Above the robot's upper door sits a small sensor that watches the floor for stairs. It needs a dark trim piece round it that hides the opening in the white header but never gets in the sensor's light. 3,000 a year.

Origin on the robot's centreline, on the header's front face (nearly flat), level with the door's top edge. The header's opening is 31 mm wide and runs from 1.4 mm below the door's edge up to the cap. The cap's lower edge is 14.8 mm up at the header and falls forward at 13°. The door is cut away round the trim, so you may go 5 mm below its edge, but there only 62 mm to each side. Above the edge you have 75 mm to each side.

The sensor's nose, 11 wide and 4.5 high, points 35° down. The middle of its tip is 2.4 mm forward and 6.6 mm up. It sees 45° by 45° through two 3 mm eyes, 5 mm apart. Stand out no more than 6 mm.

A window in front of the sensor would throw its own light back into it, so the trim has an open port and the nose looks straight out.

The port flares. Where the nose enters it is 13 mm wide, and toward the front it opens to about 17 mm. It opens mostly downward, as the lowest rays leave at 57° below level. That keeps the whole field clear of the edges.

The rest is a plate about 4 mm thick, from 3.7 mm below the door's edge up to the cap, with its top cut to the cap's slope and a 0.3 mm gap. It is 120 mm wide at the bottom and widens upward. It laps the opening's lower edge by 2.3 mm. If it ended 2 mm higher, it would lap by only 0.3 mm, and a trim taped on slightly askew would show a slit. Its back follows the header's face, which gives enough area for tape, so no screws show. Black polycarbonate is tough enough for knocks. The port flares forward and the sides taper by 5°, so it is injection moulded without slides.

CAD program (CadQuery, mm):

```python
"""Brow: the trim round the floor sensor, drawn in its place on the robot.

The origin is on the floor in the robot's middle, z is up and the front faces -y. The brief's datum lies at (0, -182, 884).
"""

import math
import cadquery as cq

SEAM = 0.3
FAR = 600  # past every face of a piece
BODY_ROWS = [
    (356, 233, 233, 233, 2), (376, 231, 225, 229, 2.1), (400, 227, 214, 222, 2.35), (430, 221, 202, 213, 2.75),
    (470, 212, 191, 202, 3.5), (520, 201, 184, 191, 4.8), (580, 192, 181, 182, 6.5), (652, 189, 180, 179, 8),
    (730, 193, 180, 181, 8.2), (810, 199, 181, 185, 8), (890, 205, 182, 189, 7.8), (970, 211, 183, 193, 7.6),
]
TURNS = [q + a for q in (90, 180, 270, 360) for a in (0, 10, 20, 29, 36, 41, 45, 49, 54, 61, 70, 80)]
BROW_W = 138
BROW_Z0 = 880  # the taper lifts it to 880.3 at the header's face, 2.3 below the opening's lower edge
BROW_Y = -187
BROW_PORT = [(-181, 12, 887.7, 895.5), (BROW_Y, 18, 883.5, 895.7)]  # y, width, bottom and top of the open port for the floor sensor's nose
RIM_Z = 957
RIM_SLOPE = 13
RIM_KINK_Y = 70


def tan(degrees):
    return math.tan(math.radians(degrees))


def polar(radius, degrees):
    return radius * math.cos(math.radians(degrees)), radius * math.sin(math.radians(degrees))


def squircle(turn, half, front, rear, fullness):
    """The point of a body section at an angle from +x."""
    c, s = polar(1, turn)
    k = (abs(c) ** fullness + abs(s) ** fullness) ** (-1 / fullness)
    return half * k * c, (rear if s > 0 else front) * k * s


def skin_point(row, turn, inset):
    def at(k, t):
        z, *section = BODY_ROWS[min(max(k, 0), len(BODY_ROWS) - 1)]
        return cq.Vector(*squircle(t, *section), z)

    along, up = at(row, turn + 0.5) - at(row, turn - 0.5), at(row + 1, turn) - at(row - 1, turn)
    out = cq.Vector(along.y, -along.x, 0).normalized()
    return at(row, turn) - out * (inset * math.hypot(1, up.dot(out) / up.z))


def skin_section(row, inset):
    points = [skin_point(row, t, inset) for t in TURNS]
    edge = cq.Edge.makeSpline(points, periodic=True, parameters=[*TURNS, TURNS[0] + 360])
    return cq.Wire.assembleEdges([edge])


def skin(inset=0):
    """The cargo body as one solid, from its round foot to its square top, or the room a wall leaves inside it."""
    return cq.Solid.makeLoft([skin_section(row, inset) for row in range(len(BODY_ROWS))])


def rim_height(y):
    return RIM_Z - max(RIM_KINK_Y - y, 0) * tan(RIM_SLOPE)


def above_rim():
    profile = [(y, rim_height(y) - SEAM) for y in (-300, RIM_KINK_Y, 300)] + [(300, 1100), (-300, 1100)]
    return cq.Workplane("YZ").polyline(profile).close().extrude(FAR, both=True)


def brow_outline():
    bottom, top = BROW_W / 2 - 9, BROW_W / 2 + 5
    corners = [(bottom, BROW_Z0), (top, BROW_Z0 + 32), (-top, BROW_Z0 + 32), (-bottom, BROW_Z0)]
    return cq.Sketch().polygon([*corners, corners[0]]).vertices("<Y").fillet(4).reset()


def brow_port():
    """It flares, so that none of the sensor's light meets the brow."""
    sections = [
        cq.Sketch()
        .push([(0, (z0 + z1) / 2)])
        .rect(w, z1 - z0)
        .reset()
        .vertices()
        .fillet(1.5)
        .reset()
        .moved(cq.Location((0, 0, -y)))
        for y, w, z0, z1 in BROW_PORT
    ]
    return cq.Workplane("XZ").placeSketch(*sections).loft(ruled=True)


result = (
    cq.Workplane("XZ", origin=(0, BROW_Y + 8, 0))
    .placeSketch(brow_outline())
    .extrude(7, taper=5)
    .cut(cq.Workplane(obj=skin(-0.05)))
    .cut(above_rim())
    .cut(brow_port())
)
```
